This level plate is the core of a small quadcopter's frame and carries its battery. 50 a year; dry outdoor use. Datum: the craft's centre, x right, y forward, in mm.

- Frame members 2 mm thick meet it edge-on. Each has two tabs, 6.8 long overall, with an M2 screw between them.
- Along x at (±33.2, 0); along y at (±12.5, 58.6).
- At 60° to x, through (±3.75, -38.9) and (±18.4, -13.5), and mirrored to the front.
- At 30° to x, running outward and toward the ends, at (±6.5, ±49.1).
- Two members pass through it, between (±20.9, 9.2) and (±25.7, 0.9), each with three 1.7 mm wires inboard.
- M2 spacers below at (±11.2, ±46.3) and (±19.5, -4.5).
- A capacitor hangs under the tail by a cable tie, 2.5 × 1, that passes through the plate at (0, -45.4).
- Four 0.8 mm wires rise through the nose at y = 55.6, between x = -5.6 and -8.3.
- A camera 20 wide, centred on x = 0, tilts ahead of the plate and stops against its front edge at y = 63.5.
- A battery strap, 16 to 20 wide, crosses the middle and may pull upward with 100 N, all of it on one half of its width.
- Propellers 89 across turn level with the plate about (±62, ±62).

The strap sets the material. It slips in through a 2.4 mm gap between facing tongues and then bears on them from below. Each tongue is 3.1 mm wide and 2 mm thick. With all 100 N on one tongue, under its half of a 16 mm strap, the lever to the root is 5.6 mm and the stress is 560 / 2.07 = 271 MPa. 7075-T6 sheet yields at about 460 MPa, so 2 mm is enough.

The plate is laser-cut, since everything in it is a flat outline, and anodised black. Sixteen slots of 7 × 2.2 mm take the tabs. Their corners are relieved so that square tabs seat fully. An M2 head is wider than the slot and bears on both its sides.

The two passages widen inboard to make room for the wires. The waist narrows between the joints and windows open the nose and middle, which saves mass. The nose stops at x = ±15.8, 1.7 mm from the propeller discs, so the plate can't grow there.

CAD program (build123d, mm):

```python
"""Battery plate."""

from math import cos, radians, sin, tan
from build123d import *

MOTOR_XY = 62  # half the side of the motor square
PLATE = 2
LONG_ANGLE, SHORT_ANGLE = 60, 30
APEX = MOTOR_XY * (tan(radians(LONG_ANGLE)) - 1)
APEX_JOINT = 7.5
WING_JOINT = 36.8
EAR_JOINT = 33.2
PASSAGE = (41.8, 51.4)  # where a rear long diagonal dives through the battery plate
STANDOFFS = [(side * x, y) for x, y in ((11.2, 46.3), (19.5, -4.5), (11.2, -46.3)) for side in (1, -1)]  # M2 spacers, in three pairs
SLOT_LENGTH, SLOT_WIDTH = 7, 2.2  # takes a sheet 8% over size
RELIEF = 0.6  # radius of inside corners and of the slots' corner reliefs
M2_CLEAR = 2.2
DECK_NOSE = 63.5
DECK_WAIST = [(8, 42.2, 3), (8.9, 35, 4), (5.4, 31, 5), (5.4, 17.4, 7), (14.6, 16.8, 5), (19.4, 19.4, 1.8), (21.3, 14.6, 2.5),
              (25.9, 13.7, 3), (31.6, 3.4, 4), (38.4, 3.4, 2)]
DECK_FRONT = [(7, 60.5, 1), (7, DECK_NOSE, 0.8), (15.8, DECK_NOSE, 1.5), (15.8, 44.2, 4.5)]
DECK_TAIL = [(14.6, -44.2, 3), (13.8, -50, 3), (10.6, -55.2, 1.5), (0, -49.2, 5)]
DECK_WINDOW = [(9.3, 57.4, 1.2), (9.3, 54.2, 1.2), (0, 50, 4)]
DECK_VENT = [(2.3, 13.2, 0.8), (6.9, 13.2, 0.8), (4.6, 16.3, 0.8), (2.3, 16.3, 0.8)]
APEX_HOLE, SPINE_HOLE, SPINE_HOLE_Y = 3, 2.5, 10.6
STRAP_SLOT = 20.4  # passes a 20 mm strap
SPINE, TONGUE, STRAP_WINDOW, TONGUE_GAP = 3.6, (5.9, 9), 15.4, 2.4
LEAD_ROOM = 3.6  # beside a rear long diagonal, for its motor's leads
CAMERA_BAY, CHEEK_JOINT = 23, 58.6
CHEEK_X = (CAMERA_BAY + PLATE) / 2


def outline(corners):
    """A closed outline through corners (x, y, radius)."""
    points = [corner[:2] for corner in corners]
    if sum(a[0] * b[1] - a[1] * b[0] for a, b in zip(points, points[1:] + points[:1])) < 0:
        points.reverse()
    with BuildSketch() as sketch:
        Polygon(*points, align=None)
        for x, y, radius in corners:
            if radius:
                fillet(sketch.vertices().sort_by_distance((x, y, 0))[0], radius)
    return sketch.sketch


def both_sides(half):
    """The right half of an outline and its mirror image."""
    return half + [(-x, y, radius) for x, y, radius in reversed(half) if x]


def along(s, angle, end, side=1, across=0):
    """The point s along a diagonal whose motor is at that end (1 front) and side (1 right); across is toward the other end."""
    c, n = cos(radians(angle)), sin(radians(angle))
    start = -APEX if angle == LONG_ANGLE else APEX
    return side * (s * c + across * n), end * (start + s * n - across * c)


def tab_slot(length=SLOT_LENGTH):
    """The slot in a flat plate, along x, with its corners relieved."""
    with BuildSketch() as slot:
        Rectangle(length - 2 * RELIEF, SLOT_WIDTH)
        with GridLocations(length - 2 * RELIEF, 0, 2, 1):
            SlotCenterToCenter(SLOT_WIDTH - 0.4, 2 * RELIEF, rotation=90)
    return slot.sketch


waist = DECK_WAIST + [(x, -y, radius) for x, y, radius in reversed(DECK_WAIST)]
with BuildPart() as plate:
    with BuildSketch():
        add(outline(both_sides(DECK_FRONT + waist + DECK_TAIL)))
        add(outline(both_sides(DECK_WINDOW)), mode=Mode.SUBTRACT)
        for side in (1, -1):
            slots = [((side * EAR_JOINT, 0), 0), ((side * CHEEK_X, CHEEK_JOINT), 90)]
            for end in (1, -1):
                slots += [(along(s, LONG_ANGLE, end, side), side * end * LONG_ANGLE) for s in (APEX_JOINT, WING_JOINT)]
                slots += [(along(APEX_JOINT, SHORT_ANGLE, end, side), side * end * SHORT_ANGLE)]
                add(outline([(side * x, end * y, radius) for x, y, radius in DECK_VENT]), mode=Mode.SUBTRACT)
            with Locations(*[Location(at, turn) for at, turn in slots]):
                add(tab_slot(), mode=Mode.SUBTRACT)
            # the strap slips in between two tongues
            half = [(SPINE, STRAP_SLOT / 2, 1), (TONGUE[0], STRAP_SLOT / 2, 1), (TONGUE[0], TONGUE_GAP / 2, 0.6), (TONGUE[1], TONGUE_GAP / 2, 0.6),
                    (TONGUE[1], STRAP_SLOT / 2, 1), (STRAP_WINDOW, STRAP_SLOT / 2, 1.5)]
            add(outline([(side * x, y, r) for x, y, r in half] + [(side * x, -y, r) for x, y, r in reversed(half)]), mode=Mode.SUBTRACT)
            passage = ((PASSAGE[0], 1.7), (PASSAGE[1], 1.7), (PASSAGE[1], -1 - LEAD_ROOM), (PASSAGE[0] + 1.6, -1 - LEAD_ROOM), (PASSAGE[0], -1.7))
            add(outline([(*along(s, LONG_ANGLE, -1, side, across), RELIEF) for s, across in passage]), mode=Mode.SUBTRACT)
    extrude(amount=PLATE)
    with Locations(Pos(Z=PLATE)):
        with Locations(*STANDOFFS):
            Hole(M2_CLEAR / 2)
        with GridLocations(0, 2 * APEX, 1, 2):
            Hole(APEX_HOLE / 2)
        with GridLocations(0, 2 * SPINE_HOLE_Y, 1, 2):
            Hole(SPINE_HOLE / 2)

result = plate.part
```
